We need the folding blade for the clockwise rotors (seen from above) of a washing drone. Two make a rotor.
- Pivot: a vertical 12 mm post, 43 mm from the rotor's axis. Two flanged bushes are pressed in from above and below: 15.1 mm outside, 6.3 mm long, flanges 24 mm across and 13 mm apart.
- Tip at 450 mm from the rotor's axis.
- Folded 90° either way, the blade's neck comes to rest on a post whose face is 15.1 mm beside the pivot.
- Lift: 135 N a blade at 3,950 rpm. Top speed 4,200 rpm.
- Works in spray and detergent, so neither mass nor stiffness may change with water.
- Both blades of a rotor must match closely.
- 800 a year.

Water rules out ordinary nylon, so I choose PPS with 40 % glass. It is injection moulded, gated at the eye so that the fibres run along the blade, and the eye is reamed to 15 mm for its bushes.

The pull decides the root. At about 117 g, centred 0.2 m out, the blade pulls with 0.117 × 0.2 × 440² = 4.5 kN at 4,200 rpm. The neck is 30 mm wide and 6 mm thick with rounded edges, about 160 mm², so it sees 28 MPa of the 190 it bears. Its straight sides, 15 mm from the pivot, also meet the fold posts.

Outboard the chord grows to 63 mm at 19° of pitch, then falls to 28 mm at 12.5° at the tip. Thickness falls from 6.4 to 2.6 mm. The blade rises about 2.5° outward, so that its own pull takes the lift's bending off the root.

The model, in CadQuery:

```python
"""Blade CW. The origin is on the pivot's axis, 43 mm from the rotor's, midway between the bushes' flanges; x points to the tip, z up."""

import math
import cadquery as cq

SIDES = (1, -1)
EYE_D = 36
EYE_BORE = 15
EYE_H = 13
EYE_T, EYE_SLEEVE_D, EYE_FILLET = 6.2, 21, 1  # the blade's neck runs on round the pivot as a disc, with a sleeve for the bushes
BLADE_ROWS = ((0, 15, -15, 0, 0, 6, 0), (22, 15, -15, 0, 0, 6, 0), (50, 15, -27, 5.5, -4.5, 6.2, 0.6), (85, 15, -44, 8, -12, 6.4, 1),
              (105, 15, -45, 8.5, -12, 6.4, 1), (200, 15, -34, 12.5, -3, 6, 1), (300, 15, -23, 17, 7, 4.6, 1), (407, 15, -12, 20.5, 14.5, 2.6, 1))
BLADE_STATIONS = (0, 10, 20, 32, 46, 62, 78, 95, 115, 140, 170, 205, 245, 285, 320, 350, 375, 395, 407)
BLADE_CAMBER, BLADE_LAND = 0.035, 0.9


def blade_row(x):
    """The blade's sizes at x, blended between the rows."""
    def straight(at):
        at = min(max(at, 0), BLADE_ROWS[-1][0])
        a, b = next((a, b) for a, b in zip(BLADE_ROWS, BLADE_ROWS[1:]) if at <= b[0])
        return [u + (v - u) * (at - a[0]) / (b[0] - a[0]) for u, v in zip(a[1:], b[1:])]

    reach = max(min(x / 8, 8, BLADE_ROWS[-1][0] - x), 0)
    return [sum(column) / 3 for column in zip(straight(x - reach), straight(x), straight(x + reach))]


def blade_chord(x, hand):
    """Points (y, z) of the camber line from the leading to the trailing edge, each with half the thickness there."""
    lead, trail, lead_z, trail_z, thick, foil = blade_row(x)
    points = []
    for s in (0, 0.03, 0.1, 0.2, 0.35, 0.5, 0.65, 0.8, 0.92, 1):
        full = foil * 3.08 * math.sqrt(s * (1 - s) ** 3) + (1 - foil) * (4 * s * (1 - s)) ** 0.25
        camber = foil * BLADE_CAMBER * (lead - trail) * 4 * s * (1 - s)
        points.append(((hand * (lead + (trail - lead) * s), lead_z + (trail_z - lead_z) * s + camber), (BLADE_LAND + (thick - BLADE_LAND) * full) / 2))
    return points


hand = -1
bore = EYE_BORE

sections = []
for x in BLADE_STATIONS:
    chord = blade_chord(x, hand)
    upper, lower = ([(y, z + side * half) for (y, z), half in chord] for side in SIDES)
    steps = list(range(len(chord)))
    section = (
        cq.Workplane("YZ", origin=(x, 0, 0))
        .spline(upper, parameters=steps)
        .lineTo(*lower[-1])
        .spline(lower[::-1], parameters=steps)
        .close()
    )
    sections.append(section.val())
blade = cq.Workplane(obj=cq.Solid.makeLoft(sections))

half = [(0, EYE_H / 2), (EYE_SLEEVE_D / 2 - 0.1, EYE_H / 2), (EYE_SLEEVE_D / 2, EYE_T / 2), (EYE_D / 2 - 0.1, EYE_T / 2)]
eye = (
    cq.Workplane("XZ")
    .polyline([*((r, -z) for r, z in half), (EYE_D / 2, 0), *half[::-1]])
    .close()
    .revolve(360, (0, 0, 0), (0, 1, 0))
    .edges("%CIRCLE")
    .edges(cq.selectors.RadiusNthSelector(1))  # the sleeve's feet
    .fillet(EYE_FILLET)
)

result = blade.union(eye).cut(cq.Workplane("XY").circle(bore / 2).extrude(EYE_H, both=True))
```
